Design the piece that ties a small gearmotor to the wrist of a prosthetic forearm. Lengths are from the wrist ring's rear face, positive toward the hand; angles are about the wrist's axis.

- Wrist ring: 33 mm bore, 45 mm outside, three M2.5 threads on a 38.6 mm circle at 60°, 180° and 300°.
- Reducer: 25 mm across, front face at -3 mm, with a 12 mm pilot 2 mm long and three M2 threads, 4 mm deep, on a 19 mm circle from 0°.
- A 10 mm drive coupling turns on the axis, from 0 forward.
- A slip ring, 33 mm across, starts at +2.5 mm and needs a stop. Its 3 mm lead leaves rearward at 180°, 14.1 mm from the axis, in a 4 mm sleeve that ends at -3 mm.
- The finished drive enters the forearm through a 45.4 mm bore.
- Torque: 2.2 N m at most.
- 120 a year.

The neighbours stand on one axis, so the mount is a stepped disc turned from aluminium 6061 and then drilled.

The flange is 43.6 mm across, which passes the forearm's bore, and 3 mm thick, which places the reducer's face. A spigot of 32.97 mm, 2.5 mm long, centres the mount in the wrist ring, and its end stops the slip ring. The 12 mm bore centres the reducer's pilot and leaves 1 mm round the coupling.

The reducer's screws go in from the spigot's side, with their heads sunk 2.5 mm so that they clear the slip ring. That leaves 3 mm of metal under each head, and a 6 mm screw reaches 3 mm into the reducer. At 2.2 N m each takes 77 N, and each outer screw 38 N.

The lead's hole lies between two reducer screws. It leaves only 0.4 mm of wall at the spigot's side, and 0.1 mm at the chamfer on its end, where the feather edge is filed off, on a short arc; the rest of the spigot does the centring.

The part in build123d (millimetres):

```python
"""Motor mount. z points toward the hand, and the wrist ring's rear face is at z = 175; angles are from +x."""

import math
from dataclasses import dataclass
from build123d import *

PITCH = {1.6: 0.35, 2: 0.4, 2.5: 0.45, 3: 0.5, 4: 0.7, 5: 0.8}
CLEARANCE = {1.6: 1.8, 2: 2.4, 2.5: 2.9, 3: 3.4, 4: 4.5, 5: 5.5}
EDGE = 0.3
GROMMET, GROMMET_WALL = 3, 0.5              # bore and wall of the sleeve round the slip ring's lead
DOWN = (0, 0, -1)


@dataclass(frozen=True)
class Holes:
    """Like holes. kind: drill, flat (flat bottom), tap, ream or bore; seat: (diameter, depth) of a counterbore; sink: diameter of a countersink."""
    name: str
    kind: str
    d: float
    points: tuple
    way: tuple
    depth: float
    through: bool = False
    seat: tuple = None
    sink: float = None
    pitch: float = 0

    @property
    def lead(self):
        return self.pitch or PITCH[self.d]

    @property
    def mouth(self):
        """Diameter of the countersink; fitted holes have a lead-in unless sink is 0."""
        return self.sink if self.sink is not None else (self.d + 2 * EDGE) * (self.kind in ("ream", "bore"))

    @property
    def drilled(self):
        """Depth of a blind hole's full pilot diameter."""
        return self.depth + {"tap": 2 * self.lead if self.kind == "tap" else 0, "ream": 0.6}.get(self.kind, 0)


def polar(r, angle, centre=(0, 0)):
    return centre[0] + r * math.cos(math.radians(angle)), centre[1] + r * math.sin(math.radians(angle))


def ring(r, count, first=0):
    return tuple(polar(r, first + 360 * k / count) for k in range(count))


def level(points, z):
    return tuple((x, y, z) for x, y in points)


def corners(profile):
    """A turned profile of (diameter, z) or (diameter, z, chamfer), as points (radius, z)."""
    points, out = [Vector(p[0] / 2, p[1]) for p in profile], []
    for k, p in enumerate(profile):
        steps = [(points[j % len(points)] - points[k]).normalized() * p[2] for j in (k - 1, k + 1)] if len(p) > 2 else [Vector()]
        out += [((points[k] + step).X, (points[k] + step).Y) for step in steps]
    return out


def half_section(profile):
    """The sketch that is revolved about z."""
    return Plane.XZ * Face(Wire.make_polygon(corners(profile)))


def hole_tool(holes):
    """What one of the holes takes away, entering at the origin along +z."""
    d, depth, mouth, above = holes.d, holes.depth, holes.mouth, -0.5
    if holes.seat:
        profile = [(holes.seat[0], above), (holes.seat[0], holes.seat[1]), (d, holes.seat[1])]
    else:
        profile = [(mouth, above), (mouth, 0), (d, (mouth - d) / 2)] if mouth else [(d, above)]
    if holes.through or holes.kind in ("flat", "bore"):
        profile += [(d, depth + 0.5 * holes.through), (0, depth + 0.5 * holes.through)]
    elif holes.kind == "drill":
        profile += [(d, depth), (0, depth + 0.18 * d)]
    else:
        core = d - (holes.lead if holes.kind == "tap" else 0.2)
        profile += [(d, depth), (core, depth), (core, holes.drilled), (0, holes.drilled + 0.18 * core)]
    return Solid.revolve(half_section([(0, above), *profile]), 360, Axis.Z)


def cut_holes(*groups):
    """Drills the part that is being built."""
    for holes in groups:
        tool = hole_tool(holes)
        add([tool.moved(Plane(point, z_dir=holes.way).location) for point in holes.points], mode=Mode.SUBTRACT)


def turned(profile, *holes):
    with BuildPart() as part:
        revolve(half_section(profile), Axis.Z)
        cut_holes(*holes)
    return part.part


COLLAR_A = 175
SLIP_D = 33
SLIP_A = 177.5
MOUNT_T, MOUNT_BOLTS, REDUCER_BOLTS, SLIP_LEAD = 3, ring(19.3, 3, 60), ring(9.5, 3), (-14.1, 0)
MOUNT_A = COLLAR_A - MOUNT_T
MOTOR_MOUNT = [(12, MOUNT_A, EDGE), (43.6, MOUNT_A, EDGE), (43.6, COLLAR_A, EDGE), (SLIP_D - 0.03, COLLAR_A), (SLIP_D - 0.03, SLIP_A, EDGE), (12, SLIP_A, EDGE)]
MOTOR_MOUNT_HOLES = (Holes("reducer screws", "drill", CLEARANCE[2], level(REDUCER_BOLTS, SLIP_A), DOWN, SLIP_A - MOUNT_A, True, seat=(4.2, 2.5)),
                     Holes("slip ring lead", "drill", GROMMET + 2 * GROMMET_WALL, level([SLIP_LEAD], SLIP_A), DOWN, SLIP_A - MOUNT_A, True),
                     Holes("mount screws", "drill", CLEARANCE[2.5], level(MOUNT_BOLTS, COLLAR_A), DOWN, MOUNT_T, True))

result = turned(MOTOR_MOUNT, *MOTOR_MOUNT_HOLES)
```
